The moving table of a linear slide carries 65 kg. Datum: screw axis, mid-length; x toward the far end, z up (mm).
- Tool plate at z 42: M6 at y ±54, x ±26.5, ±53; 6 mm dowels at x 0.
- Four guide blocks, tops z 19, 34 wide, at x ±30.75, y ±39; each has M4 × 5 on a 26 square.
- Ball nut: body 28 × 47; flange 48, flats 40 across y, 10 thick, toward the motor; four M5 on a 38 circle, heads 5 high. None of these may pass the end faces.
- A fixed cover runs through: y ±50, z 27.5 to 35, underside 33 in the middle.
- Frame: walls to z 18, trough floor z −26; heads of M5 mounting screws in the trough, at y ±23, reach z −25.
- End faces 122 apart meet 20 × 11 buffers at y ±23, z 25 (motor end) and y ±11, z −18.5; 6.6 kN a pair.
- A sensor flag, two M3 15 apart, on either flank.
- Thrust 720 N. 1,000 a year.

The cover's passage and the nut's housing both run lengthwise, so one hollow 6063-T6 extrusion forms the whole table. Block seats, load faces and nut seat are milled after.

The tool plate rests on two raised faces along the edges. From there the load goes down the flanks beside the tunnel, 9 mm thick and 4 mm beside the screw wells, into a deck of 7.5 to 12 mm over the blocks. Sixteen M4 hold the blocks, reached through wells from the top, with 3.5 mm of metal under each head. One small shoulder lines the table up on the blocks of one rail; the other pair finds its own place.

The nut lug is 42 mm wide, 1 mm clear of the blocks on each side. Its H7 bore centres the nut. A recess 16 mm deep takes the flange and screw heads, 15 mm together. It is round at the top, which leaves metal for the upper buffers to strike. The lower buffers meet the lug's foot.

The model, in CadQuery:

```python
"""Carriage. x = 0 at mid-length, y = 0 on the screw axis; z = 0 is the underside of the slide's frame, 33 below that axis."""

import math
import cadquery as cq

WIDTH = 120
AXIS_Z = 33                             # screw axis above the underside of the frame
RAIL_Y, SEAT_Z = 39, 24                 # rail centre lines, rail seats
EDGE = 0.4
LEAD_IN = 0.5
POINT = 118                             # drill point
PITCH = {3: 0.5, 4: 0.7, 5: 0.8, 6: 1.0}
CLEARANCE = {3: 3.4, 4: 4.5, 5: 5.5}
COUNTERBORE = {4: 8, 5: 9.5}
GUIDE_H = 28
BLOCK_W = 34
BLOCK_HOLES = 26
BLOCK_PITCH = 61.5
CARRIAGE_LENGTH, CARRIAGE_TOP = 122, 75
CARRIAGE_Z = SEAT_Z + GUIDE_H
DECK_Z, PAD_Y = CARRIAGE_TOP - 0.8, 46  # the sunk middle, and the inner edge of the raised load faces
LINE_DEPTH = 0.4                        # grooves over the screw and both rails
TUNNEL_Y, TUNNEL_FLOOR_Z, TUNNEL_EAVE_Z = 51, 59.5, 64
TUNNEL_ROOF_Y, TUNNEL_ROOF_Z = 37.5, 70.5
HUMP_Z, HUMP_Y, HUMP_FOOT_Y = 64, 33, 41.5                          # tunnel floor under the cover
LUG_Y, LUG_Z, LUG_CORE = 21, 9, 25      # nut lug and its extruded hole; its foot meets the far buffers
DATUM_Y, DATUM_H = RAIL_Y - BLOCK_W / 2, 3                          # shoulder for the blocks of the -y rail, with a lead-in of 1; the other two find their place
BLOCK_SCREW_Z = 55.5
LOAD_Y, LOAD_XS = 54, (-53, -26.5, 26.5, 53)
# taps: d, depth of the thread, and of the drill's full diameter; reams: d, pilot, depth, drill
LOAD_TAP, LOAD_DOWEL = (6, 9.5, 11.2), (6, 5.8, 8, 9.5)             # M6 and 6 H7
FLAG_PITCH, FLAG_Z, FLAG_TAP = 15, 59.5, (3, 5, 6.5)                # for a sensor flag on either flank
FLANGE_RECESS, RECESS_D, RECESS_Z = 16, 50, CARRIAGE_Z - 0.5        # round over the flange, so that the buffers find a full face
NUT_BORE_DEPTH = 48                     # H7 pilot for the nut, bored within 0.02 of block seats and shoulder
NUT_TAP = (5, 11.5, 14)
BLOCK_XS = (-BLOCK_PITCH / 2, BLOCK_PITCH / 2)
BLOCK_SQUARE = [(i * BLOCK_HOLES / 2, j * BLOCK_HOLES / 2) for j in (-1, 1) for i in (-1, 1)]
BLOCK_SCREWS = [(x + u, s * RAIL_Y + v) for s in (-1, 1) for x in BLOCK_XS for u, v in BLOCK_SQUARE]
NUT_D = 28
FLANGE_PCD = 38
NUT_BORE = NUT_D
NUT_SCREWS = [(s * FLANGE_PCD / 8 ** 0.5, t * FLANGE_PCD / 8 ** 0.5) for s in (-1, 1) for t in (-1, 1)]


def mirrored(half):
    """The corners (y, z, radius) of a symmetric outline, from those of its +y half."""
    return half + [(-y, z, r) for y, z, r in reversed(half)]


def prism(corners):
    """A bar of the carriage's length with these corners (y, z, radius)."""
    bar = (
        cq.Workplane("YZ", origin=(-CARRIAGE_LENGTH / 2, 0, 0))
        .polyline([c[:2] for c in corners]).close()
        .extrude(CARRIAGE_LENGTH)
    )
    for y, z, r in corners:
        if r:
            bar = bar.edges(cq.selectors.NearestToPointSelector((0, y, z))).fillet(r)
    return bar


def turned(*profile):
    """A hole's shape from its profile (radius, height), with the mouth at height 0."""
    return (
        cq.Workplane("XZ")
        .polyline([(0, 0), *profile]).close()
        .revolve(360, (0, 0, 0), (0, 1, 0))
        .val()
    )


def holes(plane, places, shape):
    """The same hole at places (u, v) on a plane that looks out of the material."""
    return cq.Workplane(plane).pushPoints(places).eachpoint(lambda loc: shape.moved(loc), True)


def on_z(z):
    return cq.Plane(origin=(0, 0, z), xDir=(1, 0, 0), normal=(0, 0, 1))


def bore(d, depth, lead_in):
    return turned((d / 2 + lead_in, 0), (d / 2, -lead_in), (d / 2, -depth), (0, -depth))


def point_length(d):
    return d / 2 / math.tan(math.radians(POINT / 2))


def drilled(d, depth, pilot, drill):
    """A drilled hole, opened to d over depth."""
    return turned(
        (d / 2 + LEAD_IN, 0), (d / 2, -LEAD_IN), (d / 2, -depth),
        (pilot / 2, -depth), (pilot / 2, -drill), (0, -drill - point_length(pilot)),
    )


def tapped(tap):
    d, thread, drill = tap
    return drilled(d, thread, d - PITCH[d], drill)


def reamed(ream):
    d, pilot, depth, drill = ream
    return drilled(d, depth, pilot, drill)


def counterbored(screw, sink, through, lead_in=EDGE):
    head, shank = COUNTERBORE[screw] / 2, CLEARANCE[screw] / 2
    return turned(
        (head + lead_in, 0), (head, -lead_in), (head, -sink),
        (shank, -sink), (shank, -through), (0, -through),
    )


def carriage_profile():
    """The extruded bar, before machining."""
    side, step = WIDTH / 2, CARRIAGE_TOP - DECK_Z
    datum = CARRIAGE_Z - DATUM_H
    half = [(LUG_Y, LUG_Z, 3), (LUG_Y, CARRIAGE_Z, 0), (side, CARRIAGE_Z, 0), (side, CARRIAGE_TOP, 0), (PAD_Y + step, CARRIAGE_TOP, 0), (PAD_Y, DECK_Z, 0)]
    shoulder = [(-LUG_Y, datum - (DATUM_Y - LUG_Y), 0), (-LUG_Y, CARRIAGE_Z, 0), (-DATUM_Y, CARRIAGE_Z, 0), (-DATUM_Y, datum, 0)]
    tunnel = [(HUMP_Y, HUMP_Z, 3), (HUMP_FOOT_Y, TUNNEL_FLOOR_Z, 3), (TUNNEL_Y, TUNNEL_FLOOR_Z, 0.5), (TUNNEL_Y, TUNNEL_EAVE_Z, 2), (TUNNEL_ROOF_Y, TUNNEL_ROOF_Z, 3)]
    start = cq.Workplane("YZ", origin=(-CARRIAGE_LENGTH / 2, 0, 0))
    core = start.center(0, AXIS_Z).circle(LUG_CORE / 2).extrude(CARRIAGE_LENGTH)
    lines = (
        start.pushPoints([(y, DECK_Z) for y in (-RAIL_Y, 0, RAIL_Y)])
        .polygon(4, 2 * LINE_DEPTH)
        .extrude(CARRIAGE_LENGTH)
    )
    return (
        prism(mirrored(half))
        .union(prism(shoulder))
        .cut(prism(mirrored(tunnel)))
        .cut(core)
        .cut(lines)
    )


LOAD_HOLES = [(x, s * LOAD_Y) for s in (-1, 1) for x in LOAD_XS]
LOAD_DOWELS = [(0, s * LOAD_Y) for s in (-1, 1)]
PAD_SCREWS = [p for p in BLOCK_SCREWS if abs(p[1]) > PAD_Y]
DECK_SCREWS = [p for p in BLOCK_SCREWS if abs(p[1]) < PAD_Y]
FLAG_HOLES = [(s * FLAG_PITCH / 2, 0) for s in (-1, 1)]

end = -CARRIAGE_LENGTH / 2
seat = end + FLANGE_RECESS
carriage = carriage_profile().faces("<Y or >Y").edges("|X").chamfer(EDGE)

# the nut's flange and screw heads lie within the carriage's length
recess = (
    cq.Workplane("YZ", origin=(end, 0, RECESS_Z / 2))
    .rect(RECESS_D, RECESS_Z)
    .extrude(FLANGE_RECESS)
    .union(cq.Workplane("YZ", origin=(end, 0, AXIS_Z)).circle(RECESS_D / 2).extrude(FLANGE_RECESS))
)
carriage = carriage.cut(recess)

nut_face = cq.Plane(origin=(seat, 0, AXIS_Z), xDir=(0, 1, 0), normal=(-1, 0, 0))
carriage = carriage.cut(holes(nut_face, [(0, 0)], bore(NUT_BORE, NUT_BORE_DEPTH, LEAD_IN)))
carriage = carriage.cut(holes(nut_face, NUT_SCREWS, tapped(NUT_TAP)))

for z, places in ((CARRIAGE_TOP, PAD_SCREWS), (DECK_Z, DECK_SCREWS)):
    carriage = carriage.cut(holes(on_z(z), places, counterbored(4, z - BLOCK_SCREW_Z, z - CARRIAGE_Z)))
carriage = carriage.cut(holes(on_z(CARRIAGE_TOP), LOAD_HOLES, tapped(LOAD_TAP)))
carriage = carriage.cut(holes(on_z(CARRIAGE_TOP), LOAD_DOWELS, reamed(LOAD_DOWEL)))

for t in (-1, 1):
    flank = cq.Plane(origin=(0, t * WIDTH / 2, FLAG_Z), xDir=(1, 0, 0), normal=(0, t, 0))
    carriage = carriage.cut(holes(flank, FLAG_HOLES, tapped(FLAG_TAP)))

result = carriage
```
